This rod joins a piston to the end plate of an air cylinder and is one of two that guide the plate. Take the shoulder against which the piston seats as the datum.

On the piston's side there is an 8 H8 pilot bore 5 deep, then an M6 thread from 5 to 16.6. On the other side the plate has a slot 10 wide and 2 deep, whose floor lies 86 from the shoulder. An M6 cap screw comes through that floor on the rod's axis and reaches 10.5 into the rod. The rod must not turn while it is tightened.

In between, the rod slides in bronze bushes of 12 H7 and through a nitrile lip seal, at up to 600 mm/s; play must stay within 0.02 to 0.05 mm. Loads: 344 N pushing, about 700 N pulling when the tool is stopped, and up to 5,100 N mm of bending from the plate. Paper dust, greased only at assembly. Yearly need: 5,000.

Seal and bushes ask for a hard, smooth, accurate surface; the loads ask for little. C45 bar is turned, ground to 11.96 h6 and hard chromed by 0.01 mm a side, which gives 11.969 to 11.980 and the play wanted.

The piston's end is a 7.97 mm pilot, 4.5 long, then an M6 thread up to 15 from the shoulder, which leaves a seat 2 mm wide. A relief of 4.6 mm lets the thread end cleanly. It is the weakest section: 700 N / 16.6 mm² = 42 MPa.

The plate's end has two flats 9.85 apart, which the slot holds against turning. They are 2.5 long in a 2 mm slot, so the end face seats on the floor before the round part can touch the plate. The tapped hole has 12.5 mm of thread for a screw that reaches 10.5. Bending, 5,100 N mm, gives 30 MPa in the full 12 mm section and about 38 MPa across the tapped flats.

The part in CadQuery (millimetres):

```python
"""Piston rod A."""

import math
import cadquery as cq

STROKE = 30
ADJUST = 5  # a stop bolt in the cylinder's body, on which the plate comes to rest, can shorten the stroke by up to this; PLATE_X and SHOULDER_X are for the plate at rest on it at the shortest stroke
RETRACTED_GAP = 12  # between plate and body, with the stop bolt set to the full stroke
LEAD_IN = 0.4  # at seats and spigots
DRILL_ANGLE = 140
SINK = 0.25  # countersink beyond the diameter of a hole or thread, a side
M6 = (6, 1, 5)
THREAD_RUN_OUT = 2  # pitches of drilled hole under a blind thread
M6_RELIEF_D, M6_RELIEF_W = 4.6, 1.6  # where a turned thread ends at a shoulder
M6_TIP = 0.7  # chamfer at the start of a male thread
SLOT_W, SLOT_DEPTH = 10, 2
ROD_D = 12
ROD_PLAY = 0.04  # before 0.01 of hard chrome a side, which brings the rod to 12 f7
ROD_CHAMFER = 0.5
FLATS_AF, FLATS_L = SLOT_W - 0.15, SLOT_DEPTH + 0.5  # rod A
ROD_THREAD_DEPTH = 12.5  # rod A
PILOT_D, PILOT_L, PILOT_PLAY, TAIL_L = 8, 4.5, 0.03, 15  # the tail that carries the piston
ROD_COVER_END_X = 40
BUMPER_T = 2
PLATE_X = -(RETRACTED_GAP + ADJUST)  # its back face
SHOULDER_X = ROD_COVER_END_X + BUMPER_T + STROKE - ADJUST
ROD_A_L = SHOULDER_X - PLATE_X + SLOT_DEPTH


def drilled_depth(thread, depth):
    """The full-diameter depth of the tap drill under a blind thread."""
    return depth + THREAD_RUN_OUT * thread[1]


def drill_point(d):
    return d / 2 / math.tan(math.radians(DRILL_ANGLE / 2))


def tapped_hole(thread, depth):
    """The room of a blind tapped hole that runs down from z = 0, with a countersunk mouth."""
    r, drill_r = thread[0] / 2, thread[2] / 2
    drilled = drilled_depth(thread, depth)
    outline = [
        (0, 0),
        (r + SINK, 0),
        (r, -SINK),
        (r, -depth),
        (drill_r, -depth),
        (drill_r, -drilled),
        (0, -drilled - drill_point(thread[2])),
    ]
    return cq.Workplane("XZ").polyline(outline).close().revolve(360, (0, 0, 0), (0, 1, 0))


def rod_blank(length):
    """A ground rod that runs down from its shoulder at z = 0, with the piston's pilot and M6 thread above."""
    rod_r = (ROD_D - ROD_PLAY) / 2
    pilot_r = (PILOT_D - PILOT_PLAY) / 2
    thread_r = M6[0] / 2
    outline = [
        (0, -length),
        (rod_r - ROD_CHAMFER, -length),
        (rod_r, -length + ROD_CHAMFER),
        (rod_r, 0),
        (pilot_r, 0),
        (pilot_r, PILOT_L - LEAD_IN),
        (pilot_r - LEAD_IN, PILOT_L),
        (M6_RELIEF_D / 2, PILOT_L),
        (M6_RELIEF_D / 2, PILOT_L + M6_RELIEF_W),
        (thread_r, PILOT_L + M6_RELIEF_W),
        (thread_r, TAIL_L - M6_TIP),
        (thread_r - M6_TIP, TAIL_L),
        (0, TAIL_L),
    ]
    return cq.Workplane("XZ").polyline(outline).close().revolve(360, (0, 0, 0), (0, 1, 0))


flats = (
    cq.Workplane("XY", origin=(0, 0, -ROD_A_L))
    .rarray(1, FLATS_AF + ROD_D, 1, 2)
    .rect(ROD_D, ROD_D)
    .extrude(FLATS_L)
)
end_hole = (
    tapped_hole(M6, ROD_THREAD_DEPTH)
    .rotate((0, 0, 0), (1, 0, 0), 180)
    .translate((0, 0, -ROD_A_L))
)
rod = rod_blank(ROD_A_L).cut(flats).cut(end_hole)

result = rod
```
